Exhaust air leaves a vacuum cleaner's head through a foam filter at the rear. This grille covers the opening and holds the foam. Datum: tank axis, floor; the rear is +x.

- Window in the cover's 2.5 mm wall: 144 mm wide from height 382 to 450, and 158 mm wide below height 408.
- The cover's outside is round: radius 163 at height 382, 161 at 408, 147 at 450.
- Foam pad: 139 x 63 x 8 mm, its inner face at x 115, where ribs of the cover back it.
- Air: up to 41 l/s.
- Fingers must stay out.
- The user changes the foam without tools.
- Wiring is near, so the material must resist flame.

60,000 are needed a year.

The user removes this piece, so it snaps in and has no screws. It is moulded in flame-retardant PP, which bends well in clips.

The face follows the cover's curve. It is 2 mm thick, lies on the outside and laps the window by 3 mm above and below. A frame behind it reaches in to x 115 and surrounds the foam; three thin bars hold the foam at its 8 mm depth.

There are 32 slots of 27 x 3.5 mm. They stop fingers and open 3,020 mm², so 41 l/s leave at about 14 m/s.

The clips use the wider, lower part of the window. Each springs from the frame's inner end and runs back outward as a finger some 2 mm thick. Its barb catches behind the cover's wall, and its tip stands out past the cover, where the user pinches it. The barb gives way by about 1 mm over 20 mm of length, roughly 1% strain. The clips are shaped by blades of the mould, without slides.

The model, in FreeCAD:

```python
"""Outlet grille. Holds the outlet filter and snaps in by two clips."""

import math

import FreeCAD as App
import Part
from FreeCAD import Vector

PLAY = 0.3
SLIGHT = 0.55
NOSE_SEAM = 358
CREASE = 408
HUMP = 487
DOME = [(165.5, NOSE_SEAM), (161, CREASE), (134, HUMP), (0, HUMP)]
GRILLE_HALF, GRILLE_Z, CLIP_Y, CLIP_TOP, FOAM_X, FOAM = 72, (382, 450), 79, 408, 115, 8
CLIP_BARB = 136.7
CLIP_TIP = 148
SLAT_PITCH = (33.5, 7)

(low, high), half = GRILLE_Z, GRILLE_HALF - PLAY
middle = (low + high) / 2


def polygon(points):
    """A flat face with these corners."""
    return Part.Face(Part.makePolygon(points + points[:1]))


def inset(points, t):
    """The same run of corners, t further to its left."""
    run = [Vector(x, y, 0) for x, y in points]
    ways = [(b - a).normalize() for a, b in zip(run, run[1:])]
    moved = []
    for at, a, b in zip(run, ways[:1] + ways, ways + ways[-1:]):
        at = at + Vector(-a.y - b.y, a.x + b.x, 0) * (t / (1 + a.dot(b)))
        moved.append((at.x, at.y))
    return moved


def dome(t, foot=300):
    """The dome, t further in, filled down to a foot."""
    line = inset(DOME, t)
    # The profile lies at -x, which keeps the seam of the dome off the grille
    profile = polygon([Vector(-x, 0, z) for x, z in [(0, foot), (line[0][0], foot), *line]])
    return profile.revolve(Vector(0, 0, 0), Vector(0, 0, 1), 360)


def pad(x, w, h, length, draft, top=0, bottom=0):
    """A block that runs outward from x, narrowing by the draft, with rounded corners."""

    def outline(x, t):
        corners = []
        for y, z, r in ((1, -1, bottom), (1, 1, top), (-1, 1, top), (-1, -1, bottom)):
            r = r - t if r else 0
            corner = Vector(x, y * (w / 2 - t), middle + z * (h / 2 - t))
            in_y, in_z = Vector(0, -y * r, 0), Vector(0, 0, -z * r)
            if y * z < 0:
                start, end = corner + in_y, corner + in_z
            else:
                start, end = corner + in_z, corner + in_y
            crown = corner + (in_y + in_z) * (1 - math.sqrt(0.5))
            corners.append((r, start, crown, end))
        edges = []
        for (r, start, crown, end), following in zip(corners, corners[1:] + corners[:1]):
            if r:
                edges.append(Part.Arc(start, crown, end).toShape())
            edges.append(Part.LineSegment(end, following[1]).toShape())
        return Part.Wire(edges)

    t = length * math.tan(math.radians(draft))
    return Part.makeLoft([outline(x, 0), outline(x + length, t)], True, True)


# The room for the filter, divided by three ribs
room = pad(FOAM_X, 2 * half - 6, high - low - 6.6, 55, SLIGHT, 3, 3).common(dome(0.3))
rib = pad(FOAM_X + FOAM, 1.4, 90, 50, -SLIGHT)
for y in (-SLAT_PITCH[0], 0, SLAT_PITCH[0]):
    room = room.cut(rib.translated(Vector(0, y, 0)))

# The flange that lies on the dome
flange = Part.makeBox(200, 2 * half, high - low + 6, Vector(0, -half, low - 3))
top_edges = [
    e for e in flange.Edges if e.BoundBox.ZMin > high and e.BoundBox.XLength > 100
]
flange = flange.makeFillet(7, top_edges).cut(dome(-0.1))

# The clips of the grille grow taller toward their tips.
clip_height = polygon([
    Vector(FOAM_X - 1, -100, low + 1.6),
    Vector(175, -100, low + 0.8),
    Vector(175, -100, CLIP_TOP - 0.2),
    Vector(FOAM_X - 1, -100, CLIP_TOP - 1),
]).extrude(Vector(0, 200, 0))
clip = polygon([
    Vector(x, y, low)
    for x, y in [
        (FOAM_X, half - 2),
        (FOAM_X, CLIP_Y - 0.6),
        (CLIP_BARB - 4, CLIP_Y - 0.2),
        (CLIP_BARB - 0.6, CLIP_Y + 1),
        (CLIP_BARB, CLIP_Y + 1),
        (CLIP_BARB, CLIP_Y + 0.2),
        (CLIP_TIP, CLIP_Y),
        (CLIP_TIP, CLIP_Y - 2),
        (FOAM_X + 2, CLIP_Y - 2.5),
        (FOAM_X + 2, half + 0.5),
        (155, half + 0.05),
        (155, half - 2),
    ]
]).extrude(Vector(0, 0, 40))
corner = Vector(FOAM_X, CLIP_Y - 0.6, low + 20)
corner_edge = min(clip.Edges, key=lambda e: e.CenterOfMass.distanceToPoint(corner))
clip = clip.makeFillet(2, [corner_edge]).common(clip_height)

# its face follows the cover
front = Part.makeBox(210, 2 * half + 2, 100, Vector(0, -half - 1, CREASE - 50))
front = front.cut(dome(-2.1))

slats = [
    Part.makeBox(
        45,
        27,
        3.5,
        Vector(
            FOAM_X + FOAM + 1,
            (i - 1.5) * SLAT_PITCH[0] - 27 / 2,
            middle + (j - 3.5) * SLAT_PITCH[1] - 3.5 / 2,
        ),
    )
    for i in range(4)
    for j in range(8)
]

grille = (
    pad(FOAM_X, 2 * (half - 1), high - low - 2.6, 55, -SLIGHT, 5)
    .fuse(flange)
    .fuse(clip)
    .fuse(clip.mirror(Vector(0, 0, 0), Vector(0, 1, 0)))
    .cut(front)
    .cut(room)
    .cut(slats)
    .removeSplitter()
)

result = grille
Part.show(result)
```
